Between the first and second rows of drives in a server there is a narrow cross gap. Warm air comes out of the first row along its whole length and should leave at the outer end, into a side duct. Fresh air comes in at the inner end and should feed the second row. One part in the right-hand gap must keep them apart.

Datum: middle of the gap's length, x outward, y rearward, z from the chassis underside, in mm.

- Gap walls: y = -12.9 in front, y = 12.6 behind.
- Ends: a wall at x = -78.5, from the front wall back to y = -8, and the duct's wall at x = 78.7, from y = 9 back to the rear wall. The rest of each end is open for the air.
- A cover closes the top, underside at z = 170, with 3.1 mm holes at (-65.3, -0.3) and (65.3, 0.3).
- A circuit board's top is at z = 6.4; keep 2 clear of it.
- Only air pressure loads the part. 2,000 a year.

Both streams change along the gap: the warm one grows outward and the fresh one shrinks. A straight plate set at a slant suits both. At 6 degrees a 155 mm plate leaves the warm side about 4 mm wide at the inner end and 20 mm at the outer end. The fresh side does the reverse.

Air pressure asks little, so 1 mm galvanised steel, laser-cut and bent, is enough. The plate runs from z = 9 to z = 168, and two tabs 14 mm wide rise from it to the cover.

The tabs bend opposite ways. At the inner end the plate is close to the front wall, so that tab turns rearward. At the outer end it is close to the rear wall, so that one turns forward. Each tab has a 3.1 mm rivet hole, and the baffle is riveted to the cover before both are lowered in together.

CAD program (CadQuery, mm):

```python
"""Right baffle. Sends the front row's warm air to the side duct, and fresh air to the rows behind.

Drawn with the plate along x. In the gap it is turned 6 degrees about z, its outer (+x) end rearward.
"""

import cadquery as cq

HEIGHT = 170
T = 1
RIVET_HOLE = 3.1
SIDES = (1, -1)
CAGE_Z = 9
BAFFLE_TAB = (65, 6.5)

baffle = (
    cq.Workplane("XY", origin=(0, 0, CAGE_Z))
    .box(2 * 77.5, T, HEIGHT - 2 * T - CAGE_Z, centered=(True, True, False))
)

for s in SIDES:
    x = -s * BAFFLE_TAB[0]
    tab = (
        cq.Workplane("YZ", origin=(x - 7, 0, 0))
        .moveTo(-s * T / 2, HEIGHT - 6)
        .lineTo(-s * T / 2, HEIGHT - 2 * T)
        .tangentArcPoint((s * 2 * T, 2 * T))
        .lineTo(s * 11.5, HEIGHT)
        .lineTo(s * 11.5, HEIGHT - T)
        .lineTo(s * 1.5 * T, HEIGHT - T)
        .tangentArcPoint((-s * T, -T))
        .lineTo(s * T / 2, HEIGHT - 6)
        .close()
        .extrude(14)
    )
    rivet_hole = (
        cq.Workplane("XY")
        .center(x, s * BAFFLE_TAB[1])
        .circle(RIVET_HOLE / 2)
        .extrude(HEIGHT)
    )
    baffle = baffle.union(tab).cut(rivet_hole)

result = baffle
```
